Staff pull a benchtop filling machine of up to 50 kg forward on its rubber feet by two grips, one on each side of the loading opening, and we need 120 of these grips a year. Each stands upright on the front face of a 16 mm square post, which has two 4.5 mm through holes on its centreline, 78 mm apart and open from behind; gloved fingers need 20 mm between grip and post, and nothing may reach more than 32 mm out from the post's face, where the machine's screen ends. With a friction of 0.8 the pull is 50 x 9.81 x 0.8 = 390 N, about 200 N on each grip, in a room at 15 to 30 °C where everything is wiped with 70% ethanol.

One rod with two bends gives a grip and two legs without a joint. I take 9 mm round 304, which stands the ethanol wipe. As a beam between the legs, the grip sees 200 N x 78 mm / 4 = 3,900 N mm, and over a section modulus of 71.6 mm³ that is 54 MPa, about a quarter of the yield stress.

The grip's centreline stands 25 mm out. That leaves 20.5 mm for the fingers, and the front ends at 29.5 mm, inside the 32 mm allowed.

Each leg is tapped M4, 8 mm deep, in its end, so the screws come through the post from behind and no head sits where the hand goes. The tapping hole is 9.4 mm deep. A bend radius of 14 mm on the centreline leaves 11 mm of straight leg to hold it; at 16 mm the hole would run into the bend.

The part in CadQuery (millimetres):

```python
"""Handle."""

import cadquery as cq

HANDLE_D = 9
HANDLE_SPAN = 78
HANDLE_REACH = 25
HANDLE_R = 14
HANDLE_TAP = 8
COARSE = {3: 0.5, 4: 0.7, 5: 0.8, 6: 1, 8: 1.25}
TAP_DRILL = {3: 2.5, 4: 3.3, 5: 4.2, 6: 5, 8: 6.8}


def thread(body, points, d, depth):
    return (
        body.pushPoints(points)
        .hole(d, depth)
        .pushPoints(points)
        .hole(TAP_DRILL[d], depth + 2 * COARSE[d])
    )


def about(size, middle=0):
    return middle - size / 2, middle + size / 2


low, high = about(HANDLE_SPAN)
path = (
    cq.Workplane("YZ")
    .moveTo(0, low)
    .lineTo(HANDLE_R - HANDLE_REACH, low)
    .tangentArcPoint((-HANDLE_REACH, low + HANDLE_R), relative=False)
    .lineTo(-HANDLE_REACH, high - HANDLE_R)
    .tangentArcPoint((HANDLE_R - HANDLE_REACH, high), relative=False)
    .lineTo(0, high)
)
handle = cq.Workplane("XZ", origin=(0, 0, low)).circle(HANDLE_D / 2).sweep(path)
handle = thread(
    handle.copyWorkplane(cq.Workplane("ZX")),
    [(z, 0) for z in (low, high)],
    4,
    HANDLE_TAP,
)

result = handle
```
